The air plug of a therapy glove seals on five nozzles with O-rings, which are dropped into open pockets in its front. We need the piece that closes those pockets and guides the nozzles in. Datum is the centre of the plug's front, a flat ABS face 43 mm wide and 11 mm high with fully rounded ends. The pockets are 6.6 mm across and 3 mm deep, with mouths chamfered to 7.2 mm, at y = 17, 9, 1, -7 and -17 mm. Each O-ring is 4 × 1.5 mm and needs the inner 2 mm.

Nozzles 4.2 mm in diameter enter from the front; up to 3 mm of their length may be used here. At +1 bar the air behind the rings pushes this piece off with about 10 N in all. It is cemented on, in 20,000 plugs a year.

The O-rings must go in from the front, so their pockets need a lid. It is a 1.5 mm plate with the plug's own outline, injection moulded in ABS so that it cements to the ABS front.

Five round pilots on its back stand 1 mm into the 3 mm pockets and leave the rings their 2 mm. At 6.5 mm across, tapering to 6.2, they enter the 6.6 mm pockets easily and set the plate's position while the cement cures.

The holes are 4.4 mm, which gives the nozzles 0.1 mm all round. At the front they open to 5.9 mm, so five nozzles find their holes together.

Around the pockets about 240 mm² of flat is left for cement. The 10 N load is 10 / 240 = 0.04 MPa, so screws or snaps are not needed. The mould parts at the plate's back.

The model, in build123d:

```python
"""Plug face."""

import math
from build123d import *

AXIS_H = 12.5  # default height of the axis in turned(); this part always passes 0
DRAFT = 0.7
LEAD_IN = 0.3
PLAY = 0.05
PORT_PITCH, KEY_SHIFT = 8, 2  # the thumb's port stands further off, so that the plug goes on one way only
PLUG_W = 43
PLUG_H = 11
FACE_T = 1.5
GLAND_D = 6.6
GLAND_PILOT = 1
PORT_D = 4.4
LANES = [2, 1, 0, -1, -2]  # of the five air lines, little finger to thumb


def lean(length, draft=DRAFT):
    return abs(length) * math.tan(math.radians(draft))


def turned(outline, height=AXIS_H):
    """A round body about the air line; outline as (x, radius)."""
    with BuildPart() as body:
        with BuildSketch(Plane.XY.offset(height)):
            Polygon((outline[0][0], 0), *outline, (outline[-1][0], 0), align=None)
        revolve(axis=Axis((0, 0, height), (1, 0, 0)))
    return body.part


PORTS = [Pos(0, lane * PORT_PITCH + (-KEY_SHIFT if lane == LANES[-1] else KEY_SHIFT) / 2) for lane in LANES]


def port_mouths():
    outline = [(-GLAND_PILOT, PORT_D / 2), (FACE_T / 2, PORT_D / 2 + lean(FACE_T)), (FACE_T, PORT_D / 2 + FACE_T / 2)]
    return [at * turned(outline, 0) for at in PORTS]


# Its five pilots stand in the glands and shut the O-rings in
pilot = GLAND_D / 2 - PLAY
with BuildPart() as face:
    with BuildSketch(Plane.YZ):
        SlotOverall(PLUG_W, PLUG_H)
    extrude(amount=FACE_T, taper=DRAFT)
    with Locations(*PORTS):
        add(turned([(-GLAND_PILOT, pilot - LEAD_IN / 2), (0, pilot)], 0))
    add(port_mouths(), mode=Mode.SUBTRACT)

result = face.part
```
